Each of a robot arm's two links starts with this part, which joins a rotary joint to an 80 × 30 × 2 mm aluminium tube. From the joint's axis and the part's underside, the tube begins 52 out, its underside level with the part's. A crossed-roller bearing, 40 × 65 × 10, has its lower face 3.15 up. A 46 mm hub turns below it, and its seal lip rubs on the underside. Above is an actuator with an 86 mm flange, a 65 mm nose 2 long that meets the bearing, and six M4 screws on a 76 mm circle, 30° off the tube's line. A 5 mm stop pin sits 38 out, toward the tube. A cover's M3 screws enter both flanks 36 out, 8 up, 45 from the centre line. Loads are 30 N m of tilt and 24 N m of torque. Drips occur; 60 a year.

Bearing seat, actuator face and tube joint must stay true to each other under 30 N m, so I mill them in one block of 6061-T6, with the seat bored in the first set-up.

The head is 90 mm across and 15 thick. The bearing's top lies at 13.15 mm, and with the 2 mm nose the flange comes to 15.15. It stays 0.15 mm off the head, so its six screws clamp the bearing and not the housing. Below the bearing a thin floor with a 48 mm opening lets the hub through and gives the seal a face.

Toward the tube, a tongue reaches 33 mm inside. It is 75.6 × 25.7 mm in a space of 76 × 26, which leaves room for epoxy, and four M5 screws through the tube's top hold it while that cures. A 40 mm wide pocket, open at the end, takes out the tongue's middle to save mass. That halves the tongue's stiffness in tilt, but 30 N m puts only about 10 MPa on the two prongs that are left.

CAD program (build123d, mm):

```python
"""Joint housing."""

import math
from build123d import *

UP = (0, 0, 1)
RIGHT = (1, 0, 0)
BACK = (0, 1, 0)
SIDES = (-1, 1)
CUT = Mode.SUBTRACT
PITCH = {2.5: 0.45, 3: 0.5, 4: 0.7, 5: 0.8, 6: 1, 10: 1.5}


def facing(way, points, row=None):
    """Places whose z axis points that way."""
    return [Location(Plane(p, x_dir=row or (BACK if way[0] else RIGHT), z_dir=way)) for p in points]


def flanks(half, points):
    """Places on both flanks of a link, facing outward."""
    return [p for s in SIDES for p in facing((0, s, 0), [(x, s * half, z) for x, z in points])]


def polar(r, angle):
    return r * math.cos(math.radians(angle)), r * math.sin(math.radians(angle))


def circle_of(count, d, z, start=0):
    return [(*polar(d / 2, start + 360 * k / count), z) for k in range(count)]


PROUD = 0.15  # the actuator's flange stays this far off the head, so that its screws clamp the bearing
HEAD_T = 15
HEAD_R = 45
NECK = 52
TONGUE = 33
TUBE = (80, 30, 2)
RING = (40, 65, 10)
RING_Z = 3 + PROUD
HUB_D = 46
ACTUATOR_Z = HEAD_T + PROUD
ACTUATOR_SCREWS = facing(UP, circle_of(6, 76, ACTUATOR_Z + 6, 30))
STOP_R = 38
STOP_HOLE = 5.1
TONGUE_XS, TONGUE_Y = (60, 77), 29
COVER_HALF = 53
CAP_SCREWS = flanks(COVER_HALF, [(36, 8)])


def outline(points, plane=Plane.XY):
    """A sketch through corners (x, y), or (x, y, radius) where they are rounded."""
    with BuildSketch(plane, mode=Mode.PRIVATE) as sketch:
        with BuildLine():
            Polyline([p[:2] for p in points], close=True)
        make_face()
        for x, y, radius in (p for p in points if len(p) == 3):
            fillet(sketch.vertices().sort_by_distance((x, y, 0))[0], radius)
    return sketch.sketch


def prism(plane, points, start, end, mode=Mode.ADD):
    extrude(outline(points, plane.offset(start)), amount=end - start, dir=plane.z_dir, mode=mode)


def rect(x0, x1, y0, y1, r=0):
    return [(x, y, r) if r else (x, y) for x, y in ((x0, y0), (x1, y0), (x1, y1), (x0, y1))]


def block(x0, x1, y0, y1, z0, z1, mode=Mode.ADD):
    with Locations(((x0 + x1) / 2, (y0 + y1) / 2, (z0 + z1) / 2)):
        Box(abs(x1 - x0), abs(y1 - y0), abs(z1 - z0), mode=mode)


def boss(d, z0, z1, places=(Location(),), mode=Mode.ADD):
    with Locations(*[p * Pos(0, 0, (z0 + z1) / 2) for p in places]):
        Cylinder(d / 2, abs(z1 - z0), mode=mode)


def drill(places, d, depth, start=0):
    boss(d, -start, -depth, places, CUT)


def bore(d, z0, z1):
    boss(d, z0, z1, mode=CUT)


def tap(places, d, start, depth):
    """Blind thread, with its core drilled three pitches deeper."""
    drill(places, d, depth, start)
    drill(places, d - PITCH[d], depth + 3 * PITCH[d], start)


def lead_in(places, d, size=0.5):
    with Locations(*[p * Pos(0, 0, -size / 2) for p in places]):
        Cone(d / 2, d / 2 + size, size, mode=CUT)


def tongue_screws(xs, z=TUBE[1]):
    return facing(UP, [(x, s * TONGUE_Y, z) for x in xs for s in SIDES])


TONGUE_HALF, TONGUE_Z = TUBE[0] / 2 - TUBE[2] - 0.2, (TUBE[2] + 0.3, TUBE[1] - TUBE[2])


def link_head():
    """Round head with a pocketed tongue that plugs into the link's tube."""
    boss(2 * HEAD_R, 0, HEAD_T)
    block(0, NECK, -HEAD_R, HEAD_R, 0, HEAD_T)
    block(NECK - 6, NECK + TONGUE, -TONGUE_HALF, TONGUE_HALF, *TONGUE_Z)
    prism(Plane.XY, rect(NECK + 3, NECK + TONGUE + 10, -20, 20, 7), 0, TUBE[1], CUT)
    boss(13, 0, TUBE[1], [Pos(NECK + 4.5, s * (TONGUE_HALF + 4.5)) for s in SIDES], CUT)  # corner reliefs
    tap(tongue_screws(TONGUE_XS), 5, TUBE[2], 14)
    tap(CAP_SCREWS, 3, COVER_HALF - HEAD_R, 17)


with BuildPart() as part:
    link_head()
    bore(RING[1], RING_Z, HEAD_T)
    lead_in([Pos(0, 0, HEAD_T)], RING[1])
    bore(58, RING_Z - 1, RING_Z)
    bore(HUB_D + 2, 0, RING_Z)
    drill(ACTUATOR_SCREWS, 4, 22)
    drill([Pos(STOP_R, 0, HEAD_T)], STOP_HOLE, HEAD_T)

result = part.part
```
